A small 3 V motor in a toy gearbox drives a crown gear at right angles. This part is the pinion on the motor's shaft, and 50,000 are needed a year.

Distances run from the motor's face:

- the shaft is 2.0 mm thick, knurled, and ends at 9 mm; the motor's boss reaches 1.6 mm;
- the crown gear's axis crosses at 11.24 mm, and its hub begins at 9.5 mm;
- the crown gear is PA6 with 21 teeth of module 0.5; its teeth lie between 5.3 and 6.1 mm from the face;
- crown tooth tips pass 1.65 mm from the shaft's axis and the roots 2.73 mm;
- the reduction is 2.625 to 1.

The motor idles at 8,200 rpm and stalls at 1.4 mN m. The gearbox is greased, and the pinion must never slip.

A reduction of 2.625 from 21 teeth asks for 8 teeth. At module 0.5 so few teeth would be badly undercut, so I shift the profile outward by 0.35 of a module. The tips then lie at a radius of 2.63 mm, 0.1 mm short of the crown gear's roots. The tooth roots lie at 1.55 mm, 0.1 mm inside its tips.

The mesh itself is under 1 mm long. The pinion is 5 mm long all the same, because the length is needed for grip on the knurl. Placed from 3.5 to 8.5 mm, it clears the motor's boss and the crown gear's hub.

The bore is 1.94 mm, 0.06 mm tight. A stall asks the fit for 1.4 N at the shaft's surface. The bore stretches by 3 %, so its hold after long storage has to be tested.

I injection mould it in acetal, which runs well against PA6. The outline is a straight prism, so all the teeth can lie in one cavity, with no parting line across them.

The part in CadQuery (millimetres):

```python
"""Motor pinion. Z runs along the shaft, away from the motor; z = 0 is the end with the lead-in, 3.5 mm from the motor's face."""

import math
import cadquery as cq

PRESSURE_ANGLE = 20
FINE_MODULE, FINE_BACKLASH, FINE_SHIFT = 0.5, 0.1, 0.35
PINION_TEETH = 8
PINION_ADDENDUM = 0.9
MOTOR_SHAFT = 2
PINION_LONG = 5
PINION_GRIP = 0.06


def half_tooth(radius, teeth, module, shift, backlash):
    """Half the angle, in radians, that an involute tooth covers at a radius."""
    pressure = math.radians(PRESSURE_ANGLE)
    roll = math.acos(min(1, module * teeth / 2 * math.cos(pressure) / radius))
    thickness = module * (math.pi / 2 + 2 * shift * math.tan(pressure)) - backlash / 2
    return thickness / (module * teeth) + math.tan(pressure) - pressure - math.tan(roll) + roll


def gear_outline(teeth, module, shift, addendum, backlash):
    """Involute teeth, the first on +X."""
    root, tip = (module * (teeth / 2 + shift + high) for high in (-1.25, addendum))
    start = max(root, module * teeth / 2 * math.cos(math.radians(PRESSURE_ANGLE)))
    middle = start + 0.45 * (tip - start)

    def point(tooth, side, radius):
        angle = 2 * math.pi * tooth / teeth + side * half_tooth(radius, teeth, module, shift, backlash)
        return (radius * math.cos(angle), radius * math.sin(angle))

    outline = cq.Workplane("XY").moveTo(*point(0, -1, root))
    for k in range(teeth):
        outline = (
            outline
            .lineTo(*point(k, -1, start))  # radial flanks under the base circle
            .threePointArc(point(k, -1, middle), point(k, -1, tip))
            .threePointArc(point(k, 0, tip), point(k, 1, tip))
            .threePointArc(point(k, 1, middle), point(k, 1, start))
            .lineTo(*point(k, 1, root))
            .threePointArc(point(k + 0.5, 0, root), point(k + 1, -1, root))
        )
    return outline.close()


pinion = (
    gear_outline(PINION_TEETH, FINE_MODULE, FINE_SHIFT, PINION_ADDENDUM, FINE_BACKLASH)
    .extrude(PINION_LONG)
    .faces(">Z").workplane(origin=(0, 0, PINION_LONG))
    .hole(MOTOR_SHAFT - PINION_GRIP)
)

# lead-in
pinion = pinion.edges(cq.selectors.NearestToPointSelector((0, 0, 0))).chamfer(0.3)

result = pinion
```
